Body of a robot joint. Datum: where the motor axis z and the side port's axis x cross; z points to the lid.

- Gear unit, 79.96 outside, seats at z -25.9 from the front; twelve M3 on a 73 circle.
- Output seal 81 x 4, flush with the front at z -59.7.
- Shaft seal 27 x 4, z -21.5 to -17.5.
- Stator 60 x 18 from z -12, bonded; windings stand out 4.5 at each end.
- End plate 79.96 x 7.5, seated at z 11.5; three M3 on a 72 circle, the first 80° from x toward y.
- Side link: spigot 74.96, x 49.8 to 59.8, ten radial M4 at 54.8, one of them toward the lid, dowel of 2 at radius 34.5 toward -y.
- Rings 2 thick cover those ten screws, on a neck of 82.4.
- Lid gasket: plane leaning 16°, z 33 on the axis, lowest opposite the port.
- Wires pass from port to lid side; grease stays in front.
- Torque 72 N m; IP64.
- 3,000 a year, modest tooling.

A barrel with a side port is a poor shape to mill: the block would weigh 2.5 kg and mostly become chips. At 3,000 a year a gravity die with a sand core pays, and costs far less than a pressure die. A356 gives sound metal under the seals.

The barrel is 86 mm outside, which leaves 3 mm round the gear. That is ample, as 72 N m makes only about 2 MPa of shear there.

A wall between gear and motor holds the shaft seal and keeps the grease in front. Round the stator the metal is 13 mm thick. It takes the gear's and the end plate's threads and leads the motor's heat outward.

All seats on the motor axis are bored, from the front and from the lid side. The port's socket is milled, and a 12 mm window in the barrel wall lets the wires up to the lid side. A 4 mm blend joins port and barrel.

The model, in CadQuery:

```python
"""Housing size 2."""

import math
import cadquery as cq

SHOULDER_OFFSET = 119.8
LEAD_IN, GEAR_LEAD_IN = 0.5, 0.3
BOND = 0.05
WALL = 2.5
SEAM_GAP = 0.3  # between a housing and the link that it turns
BAND_T = 2  # slide ring and flat ring together
BLEND = 4  # between barrel and side port
WINDOW_W, WINDOW_H = 12, 14  # wire way from the port
DOWEL_D, DOWEL_L = 2, 6  # clocks each spigot
SEAL_W = 4
SHAFT_SEAL_OD = 27
BEARING_LIP = 20.5
END_PLATE_T, PLATE_SCREW_ANGLE, PLATE_THREAD = 7.5, 80, 6  # three M3 in clearance holes
PITCH = {2: 0.4, 2.5: 0.45, 3: 0.5, 4: 0.7, 5: 0.8, 6: 1}
SUNK_HEAD = {3: (5.6, 2.8), 4: (7.5, 3.9)}  # DIN 965: head, six-lobe recess T10 and T20
SUNK_BY = 0.3


def joint_size(**sizes):
    """A joint's own frame: z runs from the output to the lid, x to the side port, and the two axes meet in the origin."""
    s = type("JointSize", (), sizes)
    s.r = s.d / 2
    s.port_d = s.d - 0.4
    s.neck = s.d + 0.4 - 2 * BAND_T  # under the rings, which stand 0.2 proud
    s.front = -s.out + s.band / 2 + SEAM_GAP
    s.web_z = s.front - 0.7
    s.ring_z = s.web_z + s.web
    s.race_z = s.ring_z + s.ring_w
    s.brim_z = s.race_z + s.race_w
    s.wall_z = s.brim_z + s.brim
    s.seal_od = s.gear_od + 1
    s.floor_z = s.seat_z - s.motor_l - 2
    s.stack_z = s.seat_z - 1 - (s.motor_l + s.stack) / 2
    s.back = s.seat_z + END_PLATE_T
    s.plate_d = s.d - 2 * WALL - 1
    s.post_r = s.r - 7
    s.lane_x = s.r - 5  # where the wires rise past the board
    s.dowel_r = (s.socket + s.recess) / 4
    return s


SIZE_2 = joint_size(  # base and shoulder
    d=86, out=65, port=SHOULDER_OFFSET - 65, band=10, top=56, rim=33, tilt=16,
    socket=75, recess=63, seam_m=4, seam_n=10, web=7, seat_z=11.5,
    gear_od=80, gear_pcd=73, race_w=18, brim=3, ring_w=6.5,
    gear_m=3, gear_n=12,
    motor_d=60, stack=18, motor_l=27,
)
BARREL = cq.Plane((0, 0, 0), (-1, 0, 0), (0, 0, 1))
SIDEWAYS = cq.Plane((0, 0, 0), (0, 0, 1), (1, 0, 0))  # z along the side port
OVER = cq.Location((0, 0, 0), (1, 0, 0), 180)


def turned(*corners):
    """A solid of revolution about z. A corner is (diameter, z)."""
    return cq.Workplane("XZ").polyline([(d / 2, z) for d, z in corners]).close().revolve(360, (0, 0, 0), (0, 1, 0))


def placed(tool, locations):
    return cq.Workplane("XY").pushPoints(locations).eachpoint(lambda at: tool.val().moved(at))


def hole(d, depth):
    return turned((0, 0), (d, 0), (d, -depth), (0, -depth))


def tapped(m, depth):
    """A blind thread, drilled two pitches deeper."""
    drill, end = m - PITCH[m], -depth - 2 * PITCH[m]
    return turned((0, 0), (m, 0), (m, -depth), (drill, -depth), (drill, end), (0, end))


def circle_of(d, count, z=0, start=0):
    return [
        cq.Location((0, 0, 0), (0, 0, 1), start + 360 * k / count) * cq.Location((d / 2, 0, z))
        for k in range(count)
    ]


def plate_screws(s, z=0):
    return circle_of(2 * s.post_r, 3, z, PLATE_SCREW_ANGLE)


def port_seam(s):
    return cq.Location((s.port, 0, 0)) * cq.Location(SIDEWAYS)


def seam_screws(s, seam):
    """On the neck, z outward."""
    return [seam * at * cq.Location(SIDEWAYS) for at in circle_of(s.neck, s.seam_n, 0, 90 + 180 / s.seam_n)]


def seam_dowel(s, seam):
    """On the socket's floor."""
    return seam * cq.Location((0, s.dowel_r, -s.band / 2))


def countersink_d(s):
    return SUNK_HEAD[s.seam_m][0] + 2 * SUNK_BY


def socket_ring(s, seam):
    half = s.band / 2
    ring = turned(
        (s.socket, -half), (s.neck, -half), (s.neck, half),
        (s.socket + 2 * LEAD_IN, half), (s.socket, half - LEAD_IN))
    return placed(ring, [seam])


def socket_screw_holes(s, seam):
    cone = countersink_d(s) + 0.6
    d = s.seam_m + 0.2
    screw = turned((0, 0), (cone, 0), (d, (d - cone) / 2), (d, -6), (0, -6))
    return placed(screw, [at * cq.Location((0, 0, 0.3)) for at in seam_screws(s, seam)])


def housing_skin(s):
    """Barrel and side port, blended."""
    port = cq.Workplane(SIDEWAYS).cylinder(s.port - s.band / 2, s.port_d / 2, centered=(True, True, False))
    skin = cq.Workplane(BARREL).cylinder(4 * s.top, s.r).union(port).edges("%BSPLINE").fillet(BLEND)
    # The slanted face between housing and lid
    rise = s.d * math.tan(math.radians(s.tilt))
    between = (
        cq.Workplane("XZ")
        .polyline([(-s.d, s.front), (s.d, s.front), (s.d, s.rim + rise), (-s.d, s.rim - rise)])
        .close()
        .extrude(s.d, both=True)
    )
    return skin.intersect(between)


def port_room(s):
    """The cored room behind the port's socket, and the window from it to the board."""
    window = (
        cq.Workplane("XZ")
        .polyline([
            (s.r + 1, 0), (s.r + 1, s.seat_z + WINDOW_H),
            (s.lane_x - 2.5, s.seat_z + WINDOW_H), (s.lane_x - 2.5, s.seat_z - 0.5)])
        .close()
        .extrude(WINDOW_W / 2, both=True)
    )
    return (
        cq.Workplane(SIDEWAYS)
        .cylinder(s.port, s.recess / 2, centered=(True, True, False))
        .cut(cq.Workplane(BARREL).cylinder(s.d, s.r - 0.5))
        .union(window)
    )


def gear_bores(s):
    """From the front: diameter, floor."""
    return [(s.seal_od, s.front + SEAL_W), (s.gear_od, s.wall_z)]


def motor_bores(s):
    """From the lid: diameter, floor."""
    return [(s.plate_d, s.seat_z), (s.motor_d + BOND, s.stack_z), (s.motor_d - 1.6, s.floor_z), (SHAFT_SEAL_OD, s.floor_z - SEAL_W), (BEARING_LIP, s.wall_z)]


s = SIZE_2

(seal, seal_z), (gear, wall_z) = gear_bores(s)
(pilot, seat_z), (stator, stack_z), (coils, floor_z), (shaft_seal, lip_z), (lip, _) = motor_bores(s)
bores = turned(
    (0, s.front), (seal + 2 * LEAD_IN, s.front), (seal, s.front + LEAD_IN), (seal, seal_z),
    (gear + 2 * GEAR_LEAD_IN, seal_z), (gear, seal_z + GEAR_LEAD_IN), (gear, wall_z),
    (lip, wall_z), (lip, lip_z), (shaft_seal, lip_z),
    (shaft_seal, floor_z - LEAD_IN), (shaft_seal + 2 * LEAD_IN, floor_z), (coils, floor_z), (coils, stack_z),
    (stator, stack_z), (stator, seat_z - LEAD_IN), (stator + 2 * LEAD_IN, seat_z),
    (pilot, seat_z), (pilot, s.back - LEAD_IN), (s.d - 2 * WALL, s.back),
    (s.d - 2 * WALL, s.top), (0, s.top),
).rotate((0, 0, 0), (0, 0, 1), 180)

seam = port_seam(s)
housing = (
    housing_skin(s)
    .cut(bores)
    .cut(port_room(s))
    .union(socket_ring(s, seam))
    .cut(socket_screw_holes(s, seam))
    .cut(placed(hole(DOWEL_D + 0.1, DOWEL_L / 2 + 0.5), [seam_dowel(s, seam)]))
    .cut(placed(tapped(s.gear_m, 7), [at * OVER for at in circle_of(s.gear_pcd, s.gear_n, s.wall_z)]))
    .cut(placed(tapped(3, PLATE_THREAD), plate_screws(s, s.seat_z)))
)

result = housing
```
